A set screw above has to hold open a small tilting air valve below, and this part passes the push through a wall under 6.2 bar. Heights are from the axis of the closed valve's 2.5 mm pin: a 4 mm guide bore runs from 6 to 15.7 mm, the screw's end stands at 17 mm when the valve is fully open, and the pin must then be pressed 2.2 mm down from its closed position. When the screw is withdrawn, the valve's light spring must be able to lift the part by those 2.2 mm, without air leaking past it; the push reaches 35 N, the air is oily, and 1,000 are needed a year.

It slides rarely but must never stick, so I choose stainless 303, which doesn't rust in damp air and turns well.

- The pin is 3.94 mm in diameter, 0.06 mm under its bore, and 17.9 mm long. That spans from the pressed valve pin to the screw.
- A groove 1.4 mm wide, centred 10.5 mm from the lower end, holds a 2.2 x 1 O-ring. It sits 9.6 mm above the datum with the valve open and 11.8 mm with it shut, so it stays inside the guide bore.
- The groove's floor is 2.25 mm across. The ring is squeezed by about 12%, enough to seal while the spring can still move it once greased.
- At that floor 35 N gives 35 / 4.0 = 9 N/mm².
- The upper end has a 0.3 mm chamfer.

The model, in CadQuery:

```python
"""Valve stem. z = 0 is its lower end, 0.9 mm below the axis of the closed valve's pin when the valve is open."""

import cadquery as cq

SEAL_STRETCH = 0.05  # the O-ring is greased, and squeezed by about 12% so that it slides
STEM_D = 4
STEM_PLAY = 0.06
STEM_L = 17.9
STEM_SEAL, STEM_GROOVE, STEM_GROOVE_W = (2.2, 1), 10.5, 1.4


def half_section(points):
    """The half section of a round piece, from its (radius, height) corners."""
    return cq.Workplane("XZ").polyline(points).close()


STEM_R = (STEM_D - STEM_PLAY) / 2
STEM_PROFILE = [(STEM_R - 0.3, STEM_L), (STEM_R, STEM_L - 0.3), (STEM_R, 0)]

groove = (
    cq.Workplane("XY")
    .workplane(offset=STEM_GROOVE)
    .circle(STEM_D)
    .circle((STEM_SEAL[0] + SEAL_STRETCH) / 2)
    .extrude(STEM_GROOVE_W / 2, both=True)
)

stem = (
    half_section([(0, STEM_L), *STEM_PROFILE, (0, 0)])
    .revolve(360, (0, 0, 0), (0, 1, 0))
    .cut(groove)
)

result = stem
```
